An arm prosthesis turns above its elbow on a friction joint, and three of these posts set the joint's spring force; 900 are needed a year. Each stands on the flat face of an aluminium ring, 15 mm from the turning axis, over an M4 thread 4 mm deep. Measured from that face, a stack of linings, flange and clamp plate reaches 10 mm; the plate has a 6.2 mm hole for the post. On the plate lie seven disc springs, 12.5 x 6.2 x 0.5 mm and 0.85 high when free, set alternately; the lowest rests on its outer rim, so the top one turns its inner rim up. They must be held at 0.68 mm each, where they press with 210 N, without anyone measuring. The plate must not turn with the flange, which pushes each post sideways with about 80 N.

The spring force should follow from a length, so I make the post a hard stop. An M4 screw through it is drawn tight, and the post's length, less the stack under the springs, sets them: 10 + 7 x 0.68 = 14.76 mm from foot to collar. A stack 0.1 mm thicker or thinner than 10 mm changes their force by about 7%, or 14 N. The collar is 9 mm across, which covers the springs' 6.2 mm bore by 1.4 a side, and 1.4 thick.

The shank is 5.92 mm, so it guides the springs and slides in the plate's hole, while its side keeps the plate from turning. A 4.1 mm bore for the screw leaves a wall of 0.9 mm. That is 14 mm2 of steel under the screw's pull. The fillet under an M4 cap head can be 4.7 mm across, 0.6 more than the bore, so on a sharp mouth the head would ride on the edge and not lie flat. The bore's mouth in the collar therefore has a 90 degree countersink, 4.8 mm across and 0.35 deep.

Stainless 303 turns cleanly and needs no coating. Collar, shank, bore and countersink are all round one axis, so the post is turned, drilled and countersunk in one chucking, with the collar at the bar's free end, and parted off at its foot.

The part in CadQuery (millimetres):

```python
"""Swivel post. Guides a stack of disc springs, and keys the swivel plate to the ring."""

import cadquery as cq

RUN = 0.04
BOND = 0.1
SWIVEL_DISCS = (12.5, 6.2, 0.5, 0.68, 7)  # series B, 0.85 free: 210 N over 1.2
SWIVEL_STACK = SWIVEL_DISCS[3] * SWIVEL_DISCS[4]
LINING_T = 1  # phenolic cloth laminate
ELBOW_CUP_TOP = 44
SWIVEL_FLANGE_T = 5
SWIVEL_PLATE_T = 3
SWIVEL_POST_D = 6
SWIVEL_COLLAR_D = 9
SWIVEL_COLLAR_T = 1.4
SWIVEL_SINK_D = 4.8  # clears the fillet under an M4 cap head, up to 4.7 across
SWIVEL_FLANGE = (ELBOW_CUP_TOP + LINING_T, ELBOW_CUP_TOP + LINING_T + SWIVEL_FLANGE_T)
SWIVEL_X = SWIVEL_FLANGE[1] + LINING_T
SWIVEL_POST_L = SWIVEL_X + SWIVEL_PLATE_T + SWIVEL_STACK - ELBOW_CUP_TOP

post = (
    cq.Workplane("XY")
    .circle((SWIVEL_POST_D - 2 * RUN) / 2)
    .extrude(SWIVEL_POST_L)
    .faces(">Z")
    .workplane()
    .circle(SWIVEL_COLLAR_D / 2)
    .extrude(SWIVEL_COLLAR_T)
    .faces(">Z")
    .workplane()
    .cskHole(4 + BOND, SWIVEL_SINK_D, 90)  # right through
)

result = post
```
